Please design the bulkhead that props two thin decks apart between the arm roots of a small quadcopter. The facing sides of the decks are 14 mm apart. Take the bulkhead's centre on the lower deck as datum.

The lower deck has two 3.2 mm holes at x = ±12.75 for 2.9 x 9.5 mm tapping screws, which come up through 1.5 mm of plate. The upper deck only rests on the piece.

Six motor wires of 1.3 mm cross it front to back, in two groups of three centred on x = ±5.5, about 5 mm above the lower deck. They are already soldered at one end when they are laid in, before the upper deck goes on. Assume that the full thrust of two arms, 9 N, presses through it. We build 1,000 craft a year with two in each.

At 2,000 a year and 9 N, a printed ABS block is enough. It measures 32 x 6.5 mm and is as tall as the bay, 14 mm.

The wires' free ends could be threaded through holes, but it is quicker to lay them in from above, so each group gets a notch that is open at the top. The notches are 7 mm wide and start 2.5 mm above the underside. That leaves a 4 mm rib in the middle and a 7 mm block at each end, about 105 mm² beside the pilot holes, so 9 N gives under 0.1 MPa.

The end blocks take the screws. Their pilot holes are 2.3 mm wide and 9.6 mm deep. A screw enters by 9.5 - 1.5 = 8 mm and doesn't reach the bottom.

The piece prints standing on its underside, where the notches and pilot holes need no support.

The part in build123d (millimetres):

```python
"""Reinforcement. A bulkhead between the lower decks; motor wires pass through its two notches"""

from build123d import *

ARM_T = 3
WASHER_T = 0.5
LEG_L = 22.5
ARM_SPACER_L = 10
ARM_Z = LEG_L
ARM_TOP = ARM_Z + ARM_T
BOTTOM_TOP = ARM_Z - ARM_SPACER_L - WASHER_T
MIDDLE_Z = ARM_TOP + WASHER_T
LOWER_BAY = MIDDLE_Z - BOTTOM_TOP
BRACE = (32, 6.5)
BRACE_SCREWS = 25.5
BRACE_NOTCH_X, BRACE_NOTCH_W, BRACE_SILL = 5.5, 7, 2.5
BRACE_PILOT_D, BRACE_PILOT_L = 2.3, 9.6
ON_FLOOR = (Align.CENTER, Align.CENTER, Align.MIN)

with BuildPart() as brace:
    with BuildSketch():
        RectangleRounded(*BRACE, 2)
    extrude(amount=LOWER_BAY)
    with BuildSketch(Plane.XZ), Locations((0, BRACE_SILL + LOWER_BAY)), GridLocations(2 * BRACE_NOTCH_X, 1, 2, 1):
        RectangleRounded(BRACE_NOTCH_W, 2 * LOWER_BAY, 1.5)
    extrude(amount=BRACE[1], both=True, mode=Mode.SUBTRACT)
    with GridLocations(BRACE_SCREWS, 1, 2, 1):
        Cylinder(BRACE_PILOT_D / 2, BRACE_PILOT_L, align=ON_FLOOR, mode=Mode.SUBTRACT)

result = brace.part
```
